Needed: 50,000 a year of the seal that stops an explosion from passing along a cable's inner sheath in a flameproof gland.

Heights are from the lower end of a metal spigot above the seal.

- The sheath is 7.3 to 14.2 mm thick and is pushed through from above by hand.
- The spigot is 17.2 mm outside and 14.5 mm inside, with a rounded end. A flange closes the space at +5.5.
- The chamber is 21.8 mm in bore, down to a ledge at -4. Below the ledge is a 19 mm recess that reaches to -13.8.
- Pressure of 30 bar comes from below.
- Spigot and chamber are held apart by metal. The seal must not need tightening or carry clamping load.
- Service is at -50 to +80 °C.

No screw sets this seal, so the cable and the explosion must do the work. It is a silicone diaphragm, compression moulded at 70 ±5 Shore A. Silicone stays elastic at -50 °C.

The sleeve is bored 6.6 mm, so even a 7.3 mm sheath stretches it, by 0.7 mm, over 6 mm of straight bore. Its 1.5 mm wall lets a 14.2 mm sheath through. A funnel from 14.5 mm guides the cable in. Pressure from below presses the sleeve onto the sheath.

On the thinnest sheath, 30 bar pushes the skin toward the spigot's bore with 3 x 123 = 369 N. The skin is 4 mm thick along the axis there, which gives 2.0 MPa of shear. Holding 30 bar remains to be tested.

The collar is bored 17 mm and grips the spigot. It ends 0.3 mm below the flange. A thin hem stands on the ledge, where pressure spreads it against the chamber. Two ribs 0.3 mm high seal before any pressure comes.

CAD program (OpenSCAD, mm):

```openscad
// Inner seal.

$fn = 96;

INNER_BORE = 14.5;
CHAMBER_D = 21.8;  // holds the inner seal's rim
SPIGOT_D = 17.2;
SLEEVE_BORE = 6.6;
SLEEVE_D = 9.6;
SLEEVE_TOP = -7;
SLEEVE_END = -10;
FUNNEL_DEPTH = 4;  // conical skin between sleeve and rim
SKIN_D = 17;
SKIN_T = 2.5;
COLLAR_BORE = SPIGOT_D - 0.2;  // stretched over the spigot
COLLAR_H = 5.2;
HEM_BORE = 19.4;  // stands on the ledge; an explosion presses it against the chamber
HEM_L = 4;
RIB_R = 0.6;  // sealing ribs round hem and collar
RIB_H = 0.3;
RIB_Z = [-3, 2.5];

// Half section through the axis, from [diameter, height] corners.
module section(points) {
    polygon([for (p = points) [p[0] / 2, p[1]]]);
}

rotate_extrude() {
    section([
        [SLEEVE_BORE, SLEEVE_END], [SLEEVE_D, SLEEVE_END], [SLEEVE_D, SLEEVE_TOP],
        [SKIN_D, -SKIN_T], [HEM_BORE, -SKIN_T],
        [HEM_BORE, -HEM_L], [CHAMBER_D, -HEM_L],
        [CHAMBER_D, COLLAR_H], [COLLAR_BORE, COLLAR_H], [COLLAR_BORE, 0],
        [INNER_BORE, 0], [SLEEVE_BORE, -FUNNEL_DEPTH]
    ]);
    for (z = RIB_Z)
        translate([CHAMBER_D / 2 + RIB_H - RIB_R, z])
            circle(RIB_R);
}
```
